This rack stands between two decks of a robot, with electronics above and an air cleaner below. Measure u across, r outward from the body's axis, h up from the lower deck.

- Lower deck: M4 threads at u ±58, r 96.
- Upper deck: underside at h 638, 4.5 mm holes at u ±45, r 117.
- Surrounding shell: inner radius 215.
- Electronics, on an outward face at r 106.5: M3 at u ±28, h 458 and 596; u ±55, h 252 and 402. Cable terminals, on the inward face: M3 at u −28 and 27, h 83 and 131.
- Hatch posts: M4 at u 0, h 230, 444, 618.
- Fan shelf and duct lid, 138 wide, at h 72 and 208. Their side lips reach r 198, their curved fronts r 214. The shelf rises outward at 5° and passes h 72 at r 158.
- Drawer, 136 wide, sliding in below the shelf. Its socket needs a 20 mm hole at h 54.
- Cables: 12 mm hole at u 5, h 86; a bundle at u −18 to 44, h 415 to 432.

Allow for 2 kg of equipment. Later, only the outside is in reach. 600 a year.

One wall carries everything, so the rack is a channel of 1.5 mm 5052 sheet, laser cut and bent without tools of its own.

Up to h 224 the side walls are 95 mm deep. They form the air duct, and shelf and lid are welded between them at 138 mm; the drawer has 1 mm on each side. Their outer corners lie at √(70.5² + 200²) = 212 mm, inside the shell's 215. Higher up only 16 mm flanges remain, to stiffen the wall and leave the electronics open.

The foot turns inward, because the drawer fills the space outside. The top flange turns outward to meet the upper deck's holes. Since nobody can hold a nut behind the wall once the rack stands, equipment holes are 4.2 mm and the top ones 5.4 mm, for pressed-in nuts and standoffs. A window 96 mm wide lets the cables through, and another, 84 × 124 mm, lies behind the board. At 90 mm the bundle, which reaches u 44, would pass the cable window's bare edge at 1 mm, so the cables could chafe and edging would have no room. At 96 mm, with 2 mm edging clipped round it, 2 mm stay free. The edging's lips may reach 3.5 mm over the sheet at most, because the hatch post at h 444, 8 mm thick, begins 4 mm above the window.

The part in CadQuery (millimetres):

```python
"""Equipment rack. x is u, -y is r and z is h; the heights in the constants count from the floor, 398 below the lower deck's top."""

import cadquery as cq

SIDES = (-1, 1)
CLEAR = {3: 3.4, 4: 4.5, 5: 5.5, 6: 6.6}
sheet_t = 1.5
bay_z = 398
bay_top = 1036
hatch_screw_z = (628, 842, 1016)
rack_y = -105
rack_half_w = 70.5
rack_front = -200
duct_lid_z = 606
rack_foot_screws, rack_top_screws = [(-58, -96), (58, -96)], [(-45, -117), (45, -117)]
ballast_x, ballast_z, ballast_holes = 28, 925, [(0, -69), (0, 69)]
control_z = 725
control_holes = [(a * 55, b * 75) for a in SIDES for b in SIDES]
rack_wire_z = 826
fan_wire_at = (5, 484)
terminal_holes = [(-24, 0), (24, 0)]
terminal_z = 505
terminals = {"Neck terminal": -28, "Signal terminal": 27}
socket_z = 452

height, w = bay_top - bay_z, rack_half_w
bend_r = 2 * sheet_t  # outside of a bend; the inside is sheet_t


def shifted(points, by):
    return [(x + by[0], y + by[1]) for x, y in points]


def channel(front, top):
    """Back wall with a flange on each side, reaching forward to front."""
    return (
        cq.Workplane("XY", origin=(0, 0, 4.5))
        .moveTo(w, front)
        .vLineTo(rack_y - bend_r)
        .tangentArcPoint((-bend_r, bend_r))
        .hLineTo(-w + bend_r)
        .tangentArcPoint((-bend_r, -bend_r))
        .vLineTo(front)
        .hLine(sheet_t)
        .vLineTo(rack_y - bend_r)
        .tangentArcPoint((sheet_t, sheet_t))
        .hLineTo(w - bend_r)
        .tangentArcPoint((sheet_t, -sheet_t))
        .vLineTo(front)
        .close()
        .extrude(top - 4.5)
    )


foot_y = rack_y - sheet_t
foot = (
    cq.Workplane("YZ")
    .moveTo(foot_y, 20)
    .vLineTo(bend_r)
    .tangentArcPoint((bend_r, -bend_r))
    .hLineTo(rack_y + 15.5)
    .vLine(sheet_t)
    .hLineTo(foot_y + bend_r)
    .tangentArcPoint((-sheet_t, sheet_t))
    .vLineTo(20)
    .close()
    .extrude(65, both=True)
)
top_flange = (
    cq.Workplane("YZ")
    .moveTo(rack_y, height - 20)
    .vLineTo(height - bend_r)
    .tangentArcPoint((-bend_r, bend_r))
    .hLineTo(rack_y - 20)
    .vLine(-sheet_t)
    .hLineTo(rack_y - bend_r)
    .tangentArcPoint((sheet_t, -sheet_t))
    .vLineTo(height - 20)
    .close()
    .extrude(56, both=True)
)
rack = (
    channel(rack_y - 16, height - 4.5)
    .union(channel(rack_front, duct_lid_z + 16 - bay_z))
    .union(foot)
    .union(top_flange)
)

rack = rack.cut(cq.Workplane("XY").pushPoints(rack_foot_screws).circle(CLEAR[4] / 2).extrude(sheet_t))
rack = rack.cut(
    cq.Workplane("XY", origin=(0, 0, height)).pushPoints(rack_top_screws).circle(5.4 / 2).extrude(-sheet_t)
)

# the back wall, with heights from the floor
back = cq.Workplane("XZ", origin=(0, rack_y, -bay_z))
small_holes = []
for side in SIDES:
    small_holes += shifted(ballast_holes, (side * ballast_x, ballast_z))
small_holes += shifted(control_holes, (0, control_z))
small_holes += [(x, terminal_z + v) for x in terminals.values() for v, _ in terminal_holes]
for d, points in [
    (4.2, small_holes),
    (CLEAR[4], [(0, z) for z in hatch_screw_z]),
    (20, [(0, socket_z)]),
    (12, [fan_wire_at]),
]:
    rack = rack.cut(back.pushPoints(points).circle(d / 2).extrude(sheet_t))

# cables, with 2 mm edging clipped round
wire_window = cq.Sketch().rect(96, 27).vertices().fillet(6)
rack = rack.cut(back.center(0, rack_wire_z - 5.5).placeSketch(wire_window).extrude(sheet_t))
control_window = cq.Sketch().rect(84, 124).vertices().fillet(12)
rack = rack.cut(back.center(0, control_z).placeSketch(control_window).extrude(sheet_t))

result = rack
```
